A robot's wrist turns on this hub, which joins the wrist box to its ring gear and passes up to 35 N m between them. With the box's flat seat as datum along the axis, the box has a 10 mm centring hole, and on a 21 mm circle in seven equal places six M4 threads and a hole for a 5 mm pin; a lip seal for a 37 mm shaft runs from 4.4 to 8.4 mm, a 30 by 55 by 10 mm crossed-roller bearing sits from 9.2 to 19.2 mm, and the ring gear, with a 10 mm bore and the same hole pattern, clamps the bearing's inner ring behind it through a 0.5 mm shim. Grease fills the gear side, dust may reach the other, and 1,500 are built yearly.

One turned piece can centre the box, carry the seal and bearing, and centre the gear, so all four share an axis. C45 suits the two running diameters, which are ground: 37 mm for the seal lip and 30.004 mm for a light press in the bearing.

The shoulder at 9.2 mm locates the bearing. The journal ends at 19 mm, 0.2 mm short of the inner ring, so the ring gear clamps the ring and not the hub. Short 10 mm spigots at both ends, 3 and 5 mm long, do the centring.

The pin carries the torque: 35 / 0.0105 = 3.3 kN, which is 170 MPa of shear in the pin. The pin is 32 mm long and stands 7 mm deep in the box and 5.3 mm in the ring gear. These push it opposite ways, on lines 25.9 mm apart, so it tries to tilt and presses on the ends of the hub's hole with 6 × 3330 × 25.9 / (5 × 19²) = 287 MPa; C45 yields at about 300 MPa, so little is in hand. The six screws pass through 4.5 mm holes and only clamp. At the journal 2.25 mm of metal remains outside the screw holes and 2 mm outside the pin's.

The model, in CadQuery:

```python
"""J5 hub."""

import math
import cadquery as cq


def polar(r, angle, centre=(0, 0)):
    return centre[0] + r * math.cos(math.radians(angle)), centre[1] + r * math.sin(math.radians(angle))


def spaced(count, first=0):
    return tuple(first + k * 360 / count for k in range(count))


CLEAR = {3: 3.4, 4: 4.5, 5: 5.5, 6: 6.6, 8: 9, 10: 11, 12: 13.5, 16: 18}
SLIP = 0.02    # off a spigot's radius
K5 = 0.002     # on the radius of a journal up to 30
RING_NIP = 0.2  # a clamped bearing ring stands this far out of its seat or off its journal
CROSSED_ROLLER = (30, 55, 10)
J5_SEAL = (37, 47, 4)
POCKET_Y = 55
J5_BEARING_Y = POCKET_Y + RING_NIP - CROSSED_ROLLER[2]
WRIST_SEAT_Y = 36
HUB_SPIGOT = 10
HUB_PCD = 21
HUB_L, HUB_SHOULDER = POCKET_Y - WRIST_SEAT_Y, J5_BEARING_Y - WRIST_SEAT_Y
RING_PIN, (RING_PIN_ANGLE, *HUB_ANGLES) = (5, 32), spaced(7)  # one dowel carries the torque from the ring through the hub into the wrist; the screws clamp the bearing's inner ring
RING_PIN_AT = polar(HUB_PCD / 2, RING_PIN_ANGLE)

flange = cq.Workplane("XY").circle(J5_SEAL[0] / 2).extrude(HUB_SHOULDER).edges("<Z").chamfer(0.8)
journal = (
    cq.Workplane("XY", origin=(0, 0, HUB_SHOULDER))
    .circle(CROSSED_ROLLER[0] / 2 + K5)
    .extrude(HUB_L - HUB_SHOULDER)
    .edges(">Z")
    .chamfer(0.5)
)
spigots = (
    cq.Workplane("XY", origin=(0, 0, -3))
    .circle(HUB_SPIGOT / 2 - SLIP)
    .extrude(3 + HUB_L + 5)
    .edges("<Z or >Z")
    .chamfer(0.5)
)

mouths = cq.Workplane("XY", origin=(0, 0, HUB_L))
hub = (
    flange.union(journal)
    .union(spigots)
    .copyWorkplane(mouths)
    .pushPoints([polar(HUB_PCD / 2, a) for a in HUB_ANGLES])
    .hole(CLEAR[4], HUB_L)
    .copyWorkplane(mouths)
    .pushPoints([RING_PIN_AT])
    .hole(RING_PIN[0], HUB_L)
)

result = hub
```
